Design the housing that holds a drone's camera on four soft mounts. Datum: the camera's tilt axis, 4.5 mm above the top plate; y aft.

- Camera: 8.4 g, 20 mm wide, 21.2 high, 5.5 behind the axis and 13 ahead, lens included. Its upper corners are bevelled, from (9.8 wide, 3.6 up) to (5.2, 10.6) each side of centre. M2 thread in each side on the axis.
- It tilts by hand from level to 40° up, stops there, and stays where it is set.
- Mounts at x = ±14.7, y = ±8: a 3.9 mm neck, 1.4 long, starting 4.3 above the plate, then a 5 mm flange 0.6 thick. A 4.3 mm screw head sits 0.5 above the flange.
- Protect the camera from above and behind in a 250 g crash, about 21 N.
- 10,000 a year.

A tough, thin shell with an open front and underside suits injection-moulded PC. The core fills the inside from below and in front, and two slides make the pivot holes.

The shell is an arch with walls of about 1.5 mm and a closed back. Its front is raked by 14°. Inside, the cheeks stand 20 mm apart at the foot, the camera's own width, so the two M2 screws clamp it and friction holds the tilt. Small lobes carry the cheeks down round the pivot, which lies only 0.2 mm above the hood's underside.

One ledge in each haunch, 5.4 mm above the axis, meets the camera's bevelled shoulder at both ends of the travel, level and 40° up.

Four ears, 2.9 mm thick, take the mounts. Each has a 3.9 mm hole for the neck and a 5.2 mm pocket, 1.5 deep, for the flange. The screw's 4.3 mm head is larger than the hole, so it keeps the hood on if the rubber gives way.

CAD program (CadQuery, mm):

```python
"""Camera hood, drawn in the drone's own axes: the camera's tilt axis lies at y = -63.5, z = 34.5."""

import math
import cadquery as cq

DRAFT = 1.1
LEAN = math.tan(math.radians(DRAFT))


def both(*points):
    """The points and their mirror images across the centre plane."""
    return [(side * x, *rest) for x, *rest in points for side in (1, -1)]


M2_CLEAR = 2.2
PIVOT_Y = -63.5
PIVOT_Z = 34.5
TILT_RANGE = (0, 40)
CAMERA_W = 20
CAMERA_H = 21.2
CAMERA_SHAPE = [(7, -CAMERA_H / 2, 1), (9.8, -7.4, 1), (9.8, 3.6, 2), (5.2, CAMERA_H / 2, 1)]
EAR_X, EAR_YS, EAR_R, EAR_Z, EAR_T, EAR_POCKET_D, EAR_POCKET = 14.7, (-71.5, -55.5), 3.7, 34.3, 2.9, 5.2, 1.5
EAR_FACET, EAR_SWEEP = 1.9, 1
DAMPERS = both(*((EAR_X, y) for y in EAR_YS))
HOOD_WALL, HOOD_ARCH = 1.5, 9.3
HOOD_ROWS = [(-76, 48.8), (-71, 51.2), (-66, 52), (-61, 50.2), (-56, 47.3), (-50.5, 42.6)]  # (y, crown)
HOOD_CHIN, HOOD_RAKE = -74.8, 14
HOOD_PANEL = (11, 9, -65, 0.3)  # width, length, y, depth
LOBE_R, STOP_RISE, STOP_L, HOOD_ROOM_END = 3, 5.4, 1.3, -52.35
(HIP_X, HIP_Z, _), (CROWN_X, CROWN_Z, _) = CAMERA_SHAPE[2:]
STOP_X = HIP_X + (CROWN_X - HIP_X) * (STOP_RISE - HIP_Z) / (CROWN_Z - HIP_Z)
STOP_Y = PIVOT_Y + STOP_RISE * math.tan(math.radians(TILT_RANGE[1] / 2))  # the camera's shoulder meets this corner at both ends of the tilt
NECK_D = 3.9


def mirrored(half):
    """A whole outline from its +x half."""
    return [*half, *((-x, *rest) for x, *rest in reversed(half) if x)]


def outline(corners, plane="XY", origin=(0, 0, 0)):
    """The closed outline through corners (x, y, radius)."""
    points, bends = [cq.Vector(x, y) for x, y, _ in corners], []
    for k, (_, _, radius) in enumerate(corners):
        here = points[k]
        back, ahead = (points[k - 1] - here).normalized(), (points[(k + 1) % len(points)] - here).normalized()
        half = back.getAngle(ahead) / 2
        run = radius / math.tan(half)
        middle = here + (back + ahead).normalized() * (radius * (1 / math.sin(half) - 1))
        bends.append((here + back * run, middle, here + ahead * run, radius))
    start = bends[0][2]
    wire = cq.Workplane(plane, origin=origin).moveTo(start.x, start.y)
    for begin, middle, end, radius in bends[1:] + bends[:1]:
        wire = wire.lineTo(begin.x, begin.y)
        if radius:
            wire = wire.threePointArc((middle.x, middle.y), (end.x, end.y))
    return wire.close()


def box_corners(x0, x1, y0, y1, radius=0):
    return [(x0, y0, radius), (x1, y0, radius), (x1, y1, radius), (x0, y1, radius)]


def hood_body(inset=0.0, foot=EAR_Z):
    """The hood's arch, solid; with an inset, the room in it."""
    half, sections = CAMERA_W / 2 + HOOD_WALL + 0.1 - inset * (1 + 0.1 / HOOD_WALL), []
    for y, crown in HOOD_ROWS:
        spring = max(crown - HOOD_ARCH, EAR_Z + 1)
        at = lambda z: half - (z - EAR_Z) * LEAN / 2
        top = crown - inset
        arch = mirrored([(at(spring), spring), (at(top), top), (0, top + (top - spring) / 3)])
        section = (
            cq.Workplane("XZ", origin=(0, y, 0))
            .moveTo(at(foot), foot)
            .lineTo(*arch[0])
            .bezier(arch[1:], includeCurrent=True)
            .lineTo(-at(foot), foot)
            .close()
        )
        sections.append(section.val())
    return cq.Workplane(obj=cq.Solid.makeLoft(sections))


def trimmed(body, origin, normal):
    """The part of the body on the normal's side of a plane."""
    return body.intersect(cq.Workplane(cq.Plane(origin, (1, 0, 0), normal)).rect(100, 100).extrude(100))


HOOD_FRONT = (0, HOOD_CHIN, EAR_Z), (0, math.cos(math.radians(HOOD_RAKE)), -math.sin(math.radians(HOOD_RAKE)))
HOOD_BACK = (0, HOOD_ROOM_END + HOOD_WALL - 0.1, EAR_Z + 5), (0, -1, -LEAN)


def hood_room():
    """The room for the camera, with a ledge in each haunch that ends its tilt."""
    room = trimmed(hood_body(HOOD_WALL, EAR_Z - 5), (0, HOOD_ROOM_END, EAR_Z + 5), (0, -1, -LEAN))
    levels = [
        outline(box_corners(STOP_X - lean, EAR_X, STOP_Y - lean, STOP_Y + STOP_L + lean), origin=(0, 0, z)).val()
        for z, lean in ((PIVOT_Z + STOP_RISE, 0), (55, 0.3))
    ]
    ledge = cq.Workplane(obj=cq.Solid.makeLoft(levels, True))
    return room.cut(ledge).cut(ledge.mirror("YZ"))


def make_camera_hood():
    hood = trimmed(trimmed(hood_body(), *HOOD_FRONT), *HOOD_BACK)
    width, length, y, depth = HOOD_PANEL
    panel = (
        outline(box_corners(-width / 2, width / 2, y - length / 2, y + length / 2, 0.8), origin=(0, 0, 45))
        .extrude(10)
        .cut(hood_body().translate((0, 0, -depth)))
    )
    hood = hood.cut(panel)

    front, rear, inner, outer = *EAR_YS, CAMERA_W / 2 + 0.8, EAR_X + EAR_R
    facets = lambda y: [(outer - EAR_FACET, y - EAR_R, 1.5), (outer, y - EAR_R + EAR_FACET, 1.5), (outer, y + EAR_R - EAR_FACET, 1.5), (outer - EAR_FACET, y + EAR_R, 1.5)]
    ears = [[(inner, front - EAR_R + 0.9, 0), (EAR_X - 1.5, front - EAR_R, 3), *facets(front), (inner, front + EAR_R, 0)],
            [(inner, rear - EAR_R, 0), *facets(rear), (inner, rear + EAR_R + EAR_SWEEP, 0)]]
    for corners in ears:
        ear = outline(corners, origin=(0, 0, EAR_Z)).extrude(EAR_T)
        hood = hood.union(ear).union(ear.mirror("YZ"))
    hood = hood.cut(hood_room())

    # the cheeks reach down round the pivot
    cheek = outline(
        [(PIVOT_Y - LOBE_R - 0.6, EAR_Z, 0), (PIVOT_Y - LOBE_R + 0.6, PIVOT_Z - LOBE_R, 2), (PIVOT_Y + LOBE_R - 0.6, PIVOT_Z - LOBE_R, 2), (PIVOT_Y + LOBE_R + 0.6, EAR_Z, 0)],
        "YZ",
        origin=(CAMERA_W / 2, 0, 0),
    ).extrude(HOOD_WALL + 0.1)
    hood = hood.union(cheek).union(cheek.mirror("YZ"))

    hood = (
        hood.copyWorkplane(cq.Workplane("XY", origin=(0, 0, EAR_Z + EAR_T)))
        .pushPoints(DAMPERS)
        .cboreHole(NECK_D, EAR_POCKET_D, EAR_POCKET, EAR_T + 1)
    )
    pivot = cq.Workplane("YZ", origin=(0, PIVOT_Y, PIVOT_Z)).circle(M2_CLEAR / 2).extrude(CAMERA_W, both=True)
    return hood.cut(pivot)


result = make_camera_hood()
```
